Fill the space under an underwater vehicle's stern deck with buoyancy: at least 1 kg of lift in fresh water, as high up as it will go, at 305 m depth. Heights are from the top of the hull lid's bosses below, lengths from the beacon's axis.

- Side plates: inner faces 68 to each side.
- Deck: roof inside at 78.5 high; front wall's inner face 82 ahead; the roof curves down from 112 behind.
- Deck sides: inner faces 65.5 out, lower edge at 48 high, dropping from 65 behind to 25 high at 95 behind.
- Screw bosses on the deck's sides reach in to 58 out, at 35 ahead and 85 behind, 64 high.
- Beacon cup: 67 mm across, its underside and screws down to 49 high. Below it a cable loop 40 mm across runs down to the lid.

The filling goes in from below, before the deck is fitted. One per vehicle, 150 vehicles a year.

At 305 m the filling sees 3.1 MPa, so it is closed-cell cross-linked PVC foam. The grade of 250 kg/m³ crushes at 500 m but is sold for only 300 m, 5 m too little. So the plank is the next grade up, of 300 kg/m³, and the order asks for one that is sold for at least 305 m. The filling is 80 g heavier for it, which comes off the vehicle's trim weights. It is routed from plank in steps, since 150 a year pay for no mould, and bonded into the deck.

The upper part is 114 mm wide, 1 mm clear of the screw bosses, and reaches the roof. Below the deck's edge there is more room, so the block widens to 133 mm up to 47 mm high. It tapers back to 114 mm by 63 mm behind the beacon, just before the deck's sides drop. It ends 110 mm behind, where the roof is still flat.

A stepped well takes the beacon: 70 mm across round the cup, then 50 mm right through for the cable loop, which leaves 5 mm round it.

About 1.59 litres remain. At 1.00 − 0.30 kg per litre they lift 1.1 kg. The plank may weigh up to 370 kg/m³: 1.59 × (1.00 − 0.37) still lifts 1.0 kg.

The model, in CadQuery:

```python
"""Stern deck foam. Its well takes the beacon and the loop of its cable.
Routed from cross-linked PVC plank of 300 kg/m3, sold for at least 305 m.
The origin is the vehicle's: the lid's bosses end at z = 158, the beacon's axis is at y = 185, and +y runs astern."""

import cadquery as cq

AXIS_Z = 135
BOW_R = 104
TOP_Z = AXIS_Z + BOW_R
PLATE_IN = 68
HULL_Z = (73, 144)
LID_RIM = 7
LID_BOSS = 7
LID_TOP = HULL_Z[1] + LID_RIM
BOSS_TOP = LID_TOP + LID_BOSS
DECK_X = PLATE_IN
DECK_WALL = 2.5
BEACON_Y = 185

FOAM_X = PLATE_IN - 1.5
DECK_FOAM_X = DECK_X - 11
STERN_FOAM_Y, STERN_FOAM_Z = (104, 248, 295), (BOSS_TOP + 1, 205, TOP_Z - DECK_WALL)  # it is wider under the deck's rim

(front, step_y, end), (bottom, ledge, top) = STERN_FOAM_Y, STERN_FOAM_Z
half = [(FOAM_X, front), (FOAM_X, step_y - 20), (DECK_FOAM_X, step_y), (DECK_FOAM_X, end)]

upper = cq.Workplane("XY", origin=(0, front, bottom)).box(
    2 * DECK_FOAM_X, end - front, top - bottom, centered=(True, False, False)
)
foam = (
    cq.Workplane("XY", origin=(0, 0, bottom))
    .polyline(half + [(-x, y) for x, y in half[::-1]])
    .close()
    .extrude(ledge - bottom)
    .edges("|Z")
    .filter(lambda e: abs(e.Center().y - step_y) < 0.01)
    .fillet(12)
    .union(upper)
    .faces(">Z")
    .workplane(origin=(0, BEACON_Y, top))
    .cboreHole(2 * 25, 2 * 35, top - ledge)
)

result = foam
```
